- One of two crossed levers of a toenail nipper: a cutting jaw above the pivot, a handle tang below it on the other side.
- Datum: the rivet's axis. The closing plane passes through it.
- Rivet: 4.97 mm journal; 90° head, 6.2 mm across with a 0.2 mm straight rim, flush in the front face.
- Other lever: its joint plate, 9 mm in radius, fills the rear half of a 6.5 mm head and turns 92°. Its edge butts on the closing plane. Its jaw's root has a 1.6 mm fillet, 9 mm above the rivet.
- Grip: the mouth is 31.9 mm below the rivet and 6.9 mm aside, angled 13.5° outward. D-shaped socket 6.35 × 5.05 mm, 17.5 mm deep; stop 40 mm from the mouth.
- A spring's nose slides on the inner face, 10 to 20 mm below the rivet.
- Keen edge at least 14 mm; point at most 0.75 mm wide.
- Loads: 55 N/mm on the front 5 mm; 200 N at 70 mm with the jaws shut.
- Alcohol and tap water. 200,000 a year.

The edge must stay keen in water, so the lever is 420 stainless, hardened to about 50 HRC. At this volume it is drop forged, then milled and ground where it fits or cuts.

The lap is cut from the back to half thickness. Its 9.6 mm radius clears the other plate by 0.6 mm, and its foot is rounded within that gap.

The shank is a D, 5.2 × 6.5 mm, with a section modulus of about 20 mm³. At 200 N, 53 mm from the hand, it carries 530 MPa. Its flat inner side gives the spring a track.

A hollow front and a curved back thin the jaw toward a point 0.6 mm wide. The 30° facet leaves a 0.08 mm land, and the point about 0.4 mm thick. A drilled notch at the heel clears the other jaw's root, and the 1.7 mm pad beside it takes a hard squeeze off the edge.

Three saw teeth on the tang slope toward its end: they enter the socket easily and resist pulling out.

CAD program (CadQuery, mm):

```python
"""Front lever."""

import math
import cadquery as cq

THICK = 6.5
LAP_GAP = 0.01  # the rivet draws the plates together on this film of oil
PLATE_R, LAP_R, LAP_BAND = 9, 9.6, 14.7  # each plate turns in the other lever's lap
LAP_ROOT_R = 0.6  # rounds the foot of the lap's shoulders, in the gap beside the other plate
HAUNCH_R = 0.5  # rounds the foot of the straight shoulder at the haunch
ROOT_X, ROOT_Y = 6.2, 9  # where a jaw leaves the head
SPUR_X, SPUR_Y = 7.4, -12
TIP_Y, TIP_WIDTH, FLANK_R = 28.6, 0.6, 50
HOLLOW_R, HOLLOW_Y, HOLLOW_DEPTH = 32, 21.5, 1.8
BACK_R = 41
WEDGE, EDGE_LAND, FACET = 30, 0.08, 0.75  # the honed facet: its angle, the land that it leaves (wider than the joint's play lets the edges step), and its width
THROAT_R, THROAT_ANGLE, THROAT_SUNK = 3, 70, 0.02  # the bevel is hollow behind the facet, and sunk under it to clear the stone
RUN_OUT_Y, HEEL_Y = 10.5, 12.7  # the throat ends, and the keen edge; the pad between it and the notch takes a hard squeeze
RELIEF_D, RELIEF_AT = 2.6, (0.7, 9.9)  # the notch at the front jaw's heel, which clears the rear jaw's root
CORNER_R = 1.6  # the cutter's radius in the head's two inside corners and at the teeth's roots
SHANK_AT, SHANK_ANGLE = (1.4, -9), 13.5
SHANK_LENGTH, SHANK_WIDTH, SHANK_R = 23.5, 5.2, 3.6
BLEND_R, BLEND_AT, SPUR = 3, 8, 0.1  # the round back runs out toward the spur
TANG_LENGTH, TANG_R, TANG_LEAD = 40, 2.2, 0.6  # its end is rounded and chamfered to enter the socket
TEETH, TEETH_FROM, TOOTH_PITCH, TOOTH_FACE = 3, 4.5, 3.5, 0.7  # saw teeth on the tang's inner face
TOOTH_PROUD, TOOTH_ROOT = 0.1, 0.5  # crests over that face and roots under it; the tang runs on at the roots' level
HEAD_D, HEAD_LAND = 6.2, 0.2
BORE = 5
SHANK = cq.Location((*SHANK_AT, 0), (0, 0, 1), SHANK_ANGLE - 90)  # x down the shank, y across it
HOLLOW_Z = THICK / 2 - HOLLOW_DEPTH + HOLLOW_R
LEVER_END = SHANK_LENGTH + TANG_LENGTH
TEETH_END = SHANK_LENGTH + TEETH_FROM + (TEETH + 1) * TOOTH_PITCH
SINK = HEAD_D + 2 * HEAD_LAND


def on_shank(along, across):
    return (SHANK * cq.Location((along, across, 0))).toTuple()[0][:2]


def lever_outline(edge=0):
    """The front lever seen from the front: jaw on the left, shank on the right. edge: the x of the cutting edge."""
    side = lambda y: ROOT_X + (SPUR_X - ROOT_X) * (ROOT_Y - y) / (ROOT_Y - SPUR_Y)
    crests = [SHANK_LENGTH + TEETH_FROM + k * TOOTH_PITCH for k in range(1, TEETH + 1)]
    teeth = [p for at in crests for p in (on_shank(at - TOOTH_FACE, TOOTH_ROOT), on_shank(at, -TOOTH_PROUD))]
    end = [on_shank(LEVER_END, TOOTH_ROOT), on_shank(LEVER_END, SHANK_WIDTH + SPUR)]

    plate = (
        cq.Workplane("XY")
        .polyline([
            (side(-SPUR_Y), -SPUR_Y), (-side(-SPUR_Y), -SPUR_Y),
            (-SPUR_X, SPUR_Y), (SPUR_X, SPUR_Y),
        ])
        .close()
        .extrude(THICK / 2, both=True)
        .intersect(cq.Workplane("XY").circle(PLATE_R).extrude(THICK / 2, both=True))
    )
    jaw = (
        cq.Workplane("XY")
        .polyline([(-TIP_WIDTH, TIP_Y), (edge, TIP_Y), (edge, 0), (-side(0), 0), (-ROOT_X, ROOT_Y)])
        .radiusArc((-TIP_WIDTH, TIP_Y), FLANK_R)
        .close()
        .extrude(THICK / 2, both=True)
    )

    # the spur is where the head's side meets the back of the shank
    lean = math.tan(math.radians(SHANK_ANGLE))
    spur_y = (side(0) - end[1][0] - lean * end[1][1]) / (side(0) - side(1) - lean)
    shank = (
        cq.Workplane("XY")
        .polyline([
            (side(0), 0), on_shank(-PLATE_R / 2, 0), on_shank(SHANK_LENGTH + TEETH_FROM, 0),
            *teeth, on_shank(TEETH_END, TOOTH_ROOT), *end, (side(spur_y), spur_y),
        ])
        .close()
        .extrude(THICK / 2, both=True)
    )

    body = plate.union(jaw).union(shank)
    for corners, radius in (([(0, PLATE_R), SHANK_AT, *teeth[::2]], CORNER_R), (end, TANG_R)):
        edges = [body.edges("|Z").edges(cq.selectors.NearestToPointSelector((*p, 0))).val() for p in corners]
        body = body.newObject(edges).fillet(radius)
    return body


def shank_rounding():
    """What the forging dies take off the back of shank and tang."""
    depth = BLEND_R + SHANK_R
    corners = (
        cq.Workplane("YZ")
        .moveTo(-depth, SHANK_R)
        .lineTo(-depth, THICK)
        .lineTo(0, THICK)
        .lineTo(0, -THICK)
        .lineTo(-depth, -THICK)
        .lineTo(-depth, -SHANK_R)
        .threePointArc((-BLEND_R, 0), (-depth, SHANK_R))
        .close()
        .extrude(LEVER_END)
        .faces("<X").wires().toPending()
        .revolve(90, (0, 0, 0), (0, -1, 0))
    )
    return cq.Workplane(obj=corners.val().moved(SHANK * cq.Location((BLEND_AT, SHANK_WIDTH + BLEND_R, 0))))


def behind_edge(across, depth):
    """The x and z of a point in the jaw's section, where the hollow is deepest."""
    return -across, HOLLOW_Z - HOLLOW_R - depth


def on_facet(across):
    return behind_edge(across, EDGE_LAND + across * math.tan(math.radians(WEDGE)))


def throat_centre():
    x, z = on_facet(FACET)
    reach, angle = THROAT_R - THROAT_SUNK, math.radians(WEDGE - 90)
    return x + reach * math.cos(angle), z + reach * math.sin(angle)


def about_hollow(points, start, arc):
    """A section of the jaw, turned about the hollow's axis."""
    return (
        cq.Workplane("XZ", origin=(0, HOLLOW_Y, 0))
        .polyline(points)
        .close()
        .revolve(arc, (0, HOLLOW_Z, 0), (1, HOLLOW_Z, 0))
        .rotate((0, HOLLOW_Y, HOLLOW_Z), (1, HOLLOW_Y, HOLLOW_Z), start)
    )


def jaw_bevel():
    """What is taken off behind the edge, about the hollow's axis: the throat, run out at the heel, and the facet."""
    x, z = throat_centre()
    corner = (x - THROAT_R * math.tan(math.radians(THROAT_ANGLE / 2)), z + THROAT_R)
    far = (
        corner[0] - 2 * THICK * math.cos(math.radians(THROAT_ANGLE)),
        corner[1] - 2 * THICK * math.sin(math.radians(THROAT_ANGLE)),
    )
    throat = about_hollow([corner, far, (THICK, far[1]), (THICK, corner[1])], -45, 75).intersect(
        cq.Workplane("XZ", origin=(0, RUN_OUT_Y, 0)).rect(4 * HOLLOW_R, 4 * HOLLOW_R).extrude(-4 * HOLLOW_R)
    )
    heel = cq.Vertex.makeVertex(corner[0], RUN_OUT_Y, THICK / 2)
    edges = sorted(throat.edges().vals(), key=lambda e: e.distance(heel))[:3]
    throat = throat.newObject(edges).fillet(THROAT_R)

    facet = about_hollow(
        [on_facet(-FACET), on_facet(FACET), behind_edge(FACET, THROAT_R), behind_edge(-FACET, THROAT_R)],
        -math.degrees(math.asin((HOLLOW_Y - HEEL_Y) / HOLLOW_R)),
        45,
    )
    return [throat, facet]


def lever_lap():
    """The room for the other lever's plate, as cut from the front lever's back."""
    disc = cq.Workplane("XY").cylinder(THICK, LAP_R).faces(">Z").edges().fillet(LAP_ROOT_R)
    lap = (
        cq.Workplane("XY")
        .box(2 * LAP_R + 2, LAP_BAND, THICK)
        .faces(">Z").edges("<Y").fillet(HAUNCH_R)  # the haunch's side is in tension; the jaw's stays square, as the opening stop
        .union(disc)
    )
    return lap.translate((0, 0, (LAP_GAP - THICK) / 2))


lever = lever_outline()
lever = (
    lever.edges("not |Z")
    .filter(lambda e: e.Center().y < on_shank(TEETH_END, 0)[1] and e.Length() < TANG_LENGTH)
    .chamfer(TANG_LEAD)
)
lever = lever.cut(shank_rounding())
lever = lever.pushPoints([RELIEF_AT]).circle(RELIEF_D / 2).cutThruAll()

# the jaw's round back and its hollow front
back = (
    cq.Workplane("YZ")
    .polyline([
        (ROOT_Y, -THICK / 2),
        (ROOT_Y + TIP_Y, -THICK / 2),
        (ROOT_Y + TIP_Y, BACK_R - THICK / 2 - math.sqrt(BACK_R**2 - TIP_Y**2)),
    ])
    .radiusArc((ROOT_Y, -THICK / 2), BACK_R)
    .close()
    .extrude(SPUR_X, both=True)
)
hollow = cq.Workplane("YZ").moveTo(HOLLOW_Y, HOLLOW_Z).circle(HOLLOW_R).extrude(SPUR_X, both=True)
lever = lever.cut(back).cut(hollow)

for bevel in jaw_bevel():
    lever = lever.cut(bevel)
lever = lever.cut(lever_lap())

result = (
    lever.copyWorkplane(cq.Workplane("XY", origin=(0, 0, THICK / 2)))
    .pushPoints([(0, 0)])
    .cskHole(BORE, SINK, 90)
)
```
